Design the plate that closes a welded stand and carries a robot's base. Coordinates are from the plate's centre, in its upper face.

- Below: four 10 mm walls, 444 mm square over their outer faces, to be welded on all round.
- Above: an iron foot of about 452 × 385 mm, held by eight M20 screws at (±200, ±165) and (±115, ±165). They reach 26 mm below the face.
- A 16 mm m6 dowel at (−205, 0) and a diamond pin at (205, 0), each sunk 20 mm. The diamond pin has a 19 mm collar, 1.8 mm thick, which must lie below the face.
- Loads: 7 kN m of overturning, and 18 kN m of twist in a runaway stop.
- The face must be flat after welding, since it sets the robot upright.
- Yearly need: 300.

Flatness and thread depth decide this plate. It is plasma cut from S235 and finished only after the stand is welded: faced, tapped and reamed in that state, so weld distortion is machined away.

The finished thickness is 28 mm. The M20 threads run right through, 1.4 diameters, and take the screws' full 26 mm. Overturning toward a long side adds 7,000 / (4 × 0.33) = 5.3 kN to each screw on one side, and toward a corner about 8.4 kN to the outermost screw, which is little beside its preload.

The outline is 540 × 480 mm with 40 mm corner cuts. It overhangs the walls by at least 17 mm, which leaves a ledge for the fillet weld. A 200 mm opening in the middle takes out 6.9 kg.

The pin holes are reamed to 15.98 mm for a press fit and are 21 mm deep. The one at (205, 0) has a 20 mm counterbore, 2 mm deep, that sinks the collar. The face stays unpainted.

The model, in build123d:

```python
"""Pedestal top."""

from dataclasses import dataclass, replace
from types import SimpleNamespace as Sizes
from build123d import *

X, Y, Z = Vector(1, 0, 0), Vector(0, 1, 0), Vector(0, 0, 1)
PITCH = {3: 0.5, 4: 0.7, 5: 0.8, 6: 1.0, 8: 1.25, 10: 1.5, 12: 1.75, 16: 2.0, 20: 2.5}
TAP_DRILL = {3: 2.5, 4: 3.3, 5: 4.2, 6: 5.0, 8: 6.8, 10: 8.5, 12: 10.2, 16: 14.0, 20: 17.5}
CLEARANCE = {3: 3.4, 4: 4.5, 5: 5.5, 6: 6.6, 8: 9.0, 10: 11.0, 12: 13.5, 16: 17.5, 20: 22.0}


@dataclass(frozen=True)
class Holes:
    """Like holes in one face. out: the face's normal; thread: tapped length; recess: (d, depth) of a counterbore; mouth: chamfer."""
    spots: tuple
    out: Vector
    d: float
    depth: float
    thread: float = 0
    recess: tuple = ()
    mouth: float = 0

    def passing(self, thickness, shift=(0, 0, 0), **changes):
        """The clearance holes of the piece that lies on these threads."""
        spots = tuple(Vector(p) + self.out * thickness + Vector(shift) for p in self.spots)
        return replace(Holes(spots, self.out, CLEARANCE[self.d], thickness), **changes)


def tapped(spots, out, d, length, through=0):
    """Threads of that length, drilled on through so much wall, or else four pitches deeper."""
    return Holes(tuple(spots), out, d, through or length + 4 * PITCH[d], length)


def seat(centre, out, d, depth, mouth=0.0):
    return Holes((centre,), out, d, depth, mouth=mouth)


def collar_seat(pin, holes):
    """The counterbore for the diamond pin, which stands in the last of these holes."""
    return seat(holes.spots[-1], holes.out, *pin.recess)


def across(centre, axis, offsets):
    """Points in the plane square to a main axis."""
    u, v = (a for a in (X, Y, Z) if abs(a.dot(axis)) < 0.5)
    return tuple(Vector(centre) + u * a + v * b for a, b in offsets)


def grid(centre, axis, a, b):
    return across(centre, axis, sorted({(i * a / 2, j * b / 2) for i in (-1, 1) for j in (-1, 1)}))


DOWEL_PRESS = -0.02  # the hole that holds an m6 dowel is reamed so far under size
MAIN_PINS = Sizes(d=16, length=32, sunk=20, land=2, under=0.05, collar=19, recess=(20, 2))
TOP_L, TOP_W, TOP_T, TOP_CORNER = 540, 480, 28, 40
BASE_SPOTS = grid((0, 0, 0), Z, 400, 330) + grid((0, 0, 0), Z, 230, 330)
TOP_TAPS = tapped(BASE_SPOTS, Z, 20, TOP_T, TOP_T)
TOP_DOWELS = Holes(grid((0, 0, 0), Z, 410, 0), Z, MAIN_PINS.d + DOWEL_PRESS, MAIN_PINS.sunk + 1)  # they locate the robot


def outline(points, radius=0.0):
    with BuildSketch() as sketch:
        with BuildLine():
            Polyline(*points, close=True)
        make_face()
        if radius:
            fillet(sketch.vertices(), radius)
    face = sketch.sketch.face()
    return face if face.normal_at().Z > 0 else -face


def turn(profile, mode=Mode.ADD):
    """Revolves (radius, z) points about z."""
    revolve(Plane.XZ * outline(profile), Axis.Z, mode=mode)


def drill(*patterns):
    tools = []
    for h in patterns:
        r, core = h.d / 2, TAP_DRILL[h.d] / 2 if h.thread else h.d / 2
        wall = [(h.recess[0] / 2, 0), (h.recess[0] / 2, -h.recess[1]), (r, -h.recess[1])] if h.recess else [(r + h.mouth, 0), (r, -h.mouth)]
        wall += [(r, -h.thread), (core, -h.thread)] if 0 < h.thread < h.depth else []
        wall += [(wall[-1][0], -h.depth), (0, -h.depth)]
        with BuildPart() as tool:
            turn([(0, 0), *dict.fromkeys(wall)])
        tools += [Plane(p, z_dir=h.out) * tool.part for p in h.spots]
    add(tools, mode=Mode.SUBTRACT)


TOP_OPENING = seat((0, 0, 0), Z, 200, TOP_T)


def top_outline():
    with BuildSketch() as plate:
        Rectangle(TOP_L, TOP_W)
        chamfer(plate.vertices(), TOP_CORNER)
        Circle(TOP_OPENING.d / 2, mode=Mode.SUBTRACT)
    return plate.sketch


with BuildPart() as top:
    extrude(top_outline(), -TOP_T)
    drill(TOP_TAPS, TOP_DOWELS, collar_seat(MAIN_PINS, TOP_DOWELS))

result = top.part
```
